The upper half of a lamp arm's knuckle turns on the lower half and holds its position by friction. Measured from the knuckle's axis at the upper arm's mid-height, the two halves meet at -6. A hollow stem with a 9.0 mm shank rises from below; its head, 12 mm across and 1.5 high, presses a 12 mm disc spring onto this part with 300 N. On the lower half's steel face stands a lug 3 mm in diameter and 1.2 high, at radius 9, opposite the arm when the arms are straight; travel must end 150 degrees each way. The arm is a 7.94 mm square steel tube, brazed in, and leads in a 4.6 mm sleeve turn into it from the axis. A cap with an M13 x 0.5 stud closes the top. The joint must not gape under its own 2.1 N m, and must survive 7.3. Make 4,000 a year.

To stay shut, the joint should bear as far out as it can. The lower face is therefore relieved by 0.2 mm over its middle 16 mm and touches near its 24 mm rim. There 300 N x 12 mm resists 3.6 N m, against the 2.1 it carries.

The part is turned from C360 brass, which runs well on the steel half. A shoulder 1.6 mm thick with a 9.1 mm bore takes the spring and guides the stem. At worst the stem pulls on it with 7.3 N m / 12 mm = 610 N, or about 10 MPa in shear. Above it a 12.5 mm room clears the stem's head, gives the leads space to turn, and opens at the top for fitting.

An arc groove 3.4 wide and 1.4 deep takes the lug, and its ends set the 150 degrees. A hard shove there may dent the brass, which brazing has softened. The arm's seat is 8.04 mm square, with a 6 mm wire hole behind it.

The part in FreeCAD (millimetres):

```python
"""Swivel barrel."""

import FreeCAD as App
import Part
from FreeCAD import Vector
from math import acos, cos, degrees, radians, sin

TIER = 12
SEAT_X = 7
SEAT_W = 8.04
SEAT_CORNER = 1.05
WIRE_HOLE = 6
WIRE_END = 5.2
BARREL_R, BEAD_OUT, BEAD_R, COVE_R, SEAM = 11.25, 12.25, 1.3, 0.6, 0.2
ROOM_D, SHOULDER_T, SHOULDER_BORE, RECESS_D, RECESS = 12.5, 1.8, 9.1, 16, 0.2  # the leads turn in a room behind each cap
STOP_R = 9
STOP_W = 3.4
STOP_DEPTH = 1.4
LUG_D = 3
KNUCKLE_SWING = 150
STOP_ARC = KNUCKLE_SWING - degrees((STOP_W - LUG_D) / 2 / STOP_R)
END_Z, JOINT_Z = TIER / 2 + BEAD_R, TIER / 2
DRUM_R = 15
CAP_THREAD = 13
CAP_TAP = 4.4


def polar(x, y, radius, angle):
    """The point at a radius and an angle in degrees from (x, y)."""
    return Vector(x + radius * cos(radians(angle)), y + radius * sin(radians(angle)), 0)


def arm_seat(side, wire_end=WIRE_END):
    """The square brazing seat on the +x (1) or -x (-1) side of a barrel; its wire hole is narrower than the arm's bore, and hides the sawn edge."""
    x, half = side * SEAT_X, SEAT_W / 2
    square = Part.makePolygon([
        Vector(x, -half, -half),
        Vector(x, half, -half),
        Vector(x, half, half),
        Vector(x, -half, half),
        Vector(x, -half, -half),
    ])
    seat = Part.Face(square).extrude(Vector(side * DRUM_R, 0, 0))
    corners = [e for e in seat.Edges if abs(e.tangentAt(e.FirstParameter).x) > 0.9]
    seat = seat.makeFillet(SEAT_CORNER, corners)
    wire = Part.makeCylinder(
        WIRE_HOLE / 2, SEAT_X - wire_end, Vector(side * wire_end, 0, 0), Vector(side, 0, 0)
    )
    return seat.fuse(wire)


def barrel():
    """A barrel with a whole bead above and half a bead at the joint face, and the wire room that its cap shuts."""
    bead_x = BEAD_OUT - BEAD_R
    cove_x = BARREL_R + COVE_R
    cove_angle = degrees(acos((cove_x - bead_x) / (BEAD_R + COVE_R)))
    cove_z = JOINT_Z - (BEAD_R + COVE_R) * sin(radians(cove_angle))
    seam_angle = degrees(SEAM / BEAD_R)

    # half section, drawn with the barrel's axis along y
    foot = Vector(0, -JOINT_Z, 0)
    seam_in = Vector(BEAD_OUT - SEAM, -JOINT_Z, 0)
    seam_out = polar(bead_x, -JOINT_Z, BEAD_R, seam_angle)
    low_bead = polar(bead_x, -JOINT_Z, BEAD_R, cove_angle)
    low_cove = Vector(BARREL_R, -cove_z, 0)
    high_cove = Vector(BARREL_R, cove_z, 0)
    high_bead = polar(bead_x, JOINT_Z, BEAD_R, -cove_angle)
    bead_top = Vector(bead_x, END_Z, 0)
    head = Vector(0, END_Z, 0)
    section = [
        Part.LineSegment(foot, seam_in),
        Part.LineSegment(seam_in, seam_out),
        Part.Arc(
            seam_out,
            polar(bead_x, -JOINT_Z, BEAD_R, (seam_angle + cove_angle) / 2),
            low_bead,
        ),
        Part.Arc(low_bead, polar(cove_x, -cove_z, COVE_R, 180 + cove_angle / 2), low_cove),
        Part.LineSegment(low_cove, high_cove),
        Part.Arc(high_cove, polar(cove_x, cove_z, COVE_R, 180 - cove_angle / 2), high_bead),
        Part.Arc(high_bead, Vector(BEAD_OUT, JOINT_Z, 0), bead_top),
        Part.LineSegment(bead_top, head),
        Part.LineSegment(head, foot),
    ]
    face = Part.Face(Part.Wire([s.toShape() for s in section]))
    body = face.revolve(Vector(0, 0, 0), Vector(0, 1, 0), 360)
    body.rotate(Vector(0, 0, 0), Vector(1, 0, 0), 90)

    tap = Part.makeCylinder(CAP_THREAD / 2, CAP_TAP, Vector(0, 0, END_Z - CAP_TAP))
    room = Part.makeCylinder(
        ROOM_D / 2, END_Z + JOINT_Z - SHOULDER_T, Vector(0, 0, SHOULDER_T - JOINT_Z)
    )
    return body.cut(tap).cut(room)


joint = Vector(0, 0, -JOINT_Z)
bore = Part.makeCylinder(SHOULDER_BORE / 2, JOINT_Z, joint)
recess = Part.makeCylinder(RECESS_D / 2, RECESS, joint)  # the face bears at its rim

start = 180 - STOP_ARC
inner_r, outer_r = STOP_R - STOP_W / 2, STOP_R + STOP_W / 2
end = polar(0, 0, STOP_R, start)
tip = polar(end.x, end.y, STOP_W / 2, start - 90)
outer_a, outer_b = polar(0, 0, outer_r, start), polar(0, 0, outer_r, -start)
inner_a, inner_b = polar(0, 0, inner_r, start), polar(0, 0, inner_r, -start)
outline = [
    Part.Arc(outer_a, Vector(-outer_r, 0, 0), outer_b),
    Part.Arc(outer_b, Vector(tip.x, -tip.y, 0), inner_b),
    Part.Arc(inner_b, Vector(-inner_r, 0, 0), inner_a),
    Part.Arc(inner_a, tip, outer_a),
]
track = Part.Face(Part.Wire([arc.toShape() for arc in outline])).extrude(Vector(0, 0, STOP_DEPTH))
track.translate(joint)

result = barrel().cut(bore).cut(arm_seat(1)).cut(recess).cut(track).removeSplitter()
Part.show(result)
```
